A computer supply in a 3D printer needs a steady load on its 5 V output. A 4.7 ohm resistor in an aluminium housing provides it, and this part gets rid of the heat.

- Heat: 5 V across 4.7 ohm, all the time the printer is on, in still air at about 25 °C.
- It stands on a plastic tray that should see no more than 60 °C. M3 screws come up through the tray at two holes, 60 mm apart.
- The supply's case is 28 mm from the line of those holes on one side; on the other the flat floor ends after 18 mm.
- The resistor needs a flat face and two M3 screws, set diagonally: 18.3 mm apart along it and 19.8 mm across. Seen from the resistor's side, with its length level, the left screw is the lower one.
- Keep the resistor off the tray.

Need: 20 a year.

The heat is 5²/4.7 = 5.3 W. Still air and radiation together take about 13 W/m²K from a black surface, so a rise near 31 K needs some 0.013 m². An 80 mm length of aluminium angle, 60 mm high with a 30 mm foot, has that much open to the air. It should settle at about 55 °C, to be tested. A finned extrusion would be smaller, but angle only has to be sawn.

The upright stands 10 mm from the supply's case, so air can rise on both sides. The resistor sits on the other face, centred 34 mm up, well off the tray and with metal all round it.

Both legs are 5 mm thick, enough to spread the heat and to hold M3 threads right through. So all four screws go straight into the angle without nuts: two from below, 18 mm from its back, and two for the resistor. It is anodised black, as bare aluminium radiates little.

CAD program (FreeCAD, mm):

```python
"""Ballast sink. A length of angle. It gives the resistor's 5.3 W to the air at about 55 C, which the tray bears."""

import FreeCAD as App
import Part
from FreeCAD import Vector

BALLAST_HOLES = (18.3, 19.8)
SINK_L = 80
SINK_H = 60
SINK_FOOT = 30
SINK_T = 5
SINK_SCREWS = (18, 30)
BALLAST_Z = 34
SIDES = (-1, 1)
UP = Vector(0, 0, 1)
RIGHT = Vector(1, 0, 0)


def hole(at, along, tap, tap_depth):
    """A tapped hole, as the solid to cut away."""
    return Part.makeCylinder(tap / 2, tap_depth, at, along)


SINK_FEET = [(SINK_SCREWS[0], s * SINK_SCREWS[1]) for s in SIDES]
BALLAST_SCREWS = [(s * BALLAST_HOLES[0] / 2, s * BALLAST_HOLES[1] / 2) for s in SIDES]
SINK_HOLES = [hole(at, along, tap=3, tap_depth=SINK_T + 1.5)
              for at, along in [*[(Vector(x, y, 0), UP) for x, y in SINK_FEET],
                                *[(Vector(0, x, BALLAST_Z + y), RIGHT) for x, y in BALLAST_SCREWS]]]

profile = [(0, 0), (SINK_FOOT, 0), (SINK_FOOT, SINK_T), (SINK_T, SINK_T), (SINK_T, SINK_H), (0, SINK_H), (0, 0)]
face = Part.Face(Part.makePolygon([Vector(x, -SINK_L / 2, z) for x, z in profile]))
part = face.extrude(Vector(0, SINK_L, 0))
part = part.cut(SINK_HOLES)

result = part
Part.show(result)
```
